In a small robot's wheel suspension, a coil spring stands round an upright shoulder screw, 7.98 mm in diameter with a 13 mm head. This part sits under the head, holds the spring's top end and carries the upper stop. Measured down from the head, the moving tab that the spring stands on is at 57 mm. The spring is 53 mm long as fitted, 22 mm outside and 18 mm inside, and pushes 42 N. A rubber ring, 16 mm across and 8 mm high, hangs under this part, and the tab must meet it after rising 9 mm. A hard bump puts about 120 N through the ring. It works dry, in dust; 2,000 a year.

The distances settle the lengths. From head to tab is 57 mm; less 9 mm of travel and 8 mm of rubber, the seat is 40 mm long. Its flange is 57 - 53 = 4 mm thick, and 24 mm across so that it covers the whole end of the spring.

Below the flange a 17 mm sleeve runs down inside the coils with 0.5 mm of clearance all round. It keeps the spring centred, and its end face backs the rubber ring. The bore is 8.2 mm, an easy fit on the screw.

I turn it from acetal rod, because the coils rub on the sleeve and nobody will grease it. A bump puts 120 N on 174 mm² of sleeve, or 0.7 MPa.

The part in OpenSCAD (millimetres):

```openscad
// Spring seat, upright: z = 0 is the sleeve's lower end, and the screw's head bears on the flange's top at z = 40.

$fn = 96;

CHASSIS_Z = 16;
CHASSIS_T = 10;
FLOOR = CHASSIS_Z + CHASSIS_T;
ARM_T = 6;
TAB_Z = 43;
GUIDE_L = 80;
BUFFER_H = 8;
BUFFER_GAP = 9;

SEAT_L = FLOOR + GUIDE_L - (TAB_Z + ARM_T + BUFFER_GAP + BUFFER_H);
SLEEVE_R = 17 / 2;
FLANGE_R = 24 / 2;
FLANGE_T = 4;
BORE_R = 8.2 / 2;
EDGE = 0.5;
BORE_EDGE = 0.3;

outside = [
    [SLEEVE_R - EDGE, 0],
    [SLEEVE_R, EDGE],
    [SLEEVE_R, SEAT_L - FLANGE_T],
    [FLANGE_R - EDGE, SEAT_L - FLANGE_T],
    [FLANGE_R, SEAT_L - FLANGE_T + EDGE],
    [FLANGE_R, SEAT_L - EDGE],
    [FLANGE_R - EDGE, SEAT_L]
];

// from the top down
inside = [
    [BORE_R + BORE_EDGE, SEAT_L],
    [BORE_R, SEAT_L - BORE_EDGE],
    [BORE_R, BORE_EDGE],
    [BORE_R + BORE_EDGE, 0]
];

rotate_extrude()
    polygon(concat(outside, inside));
```
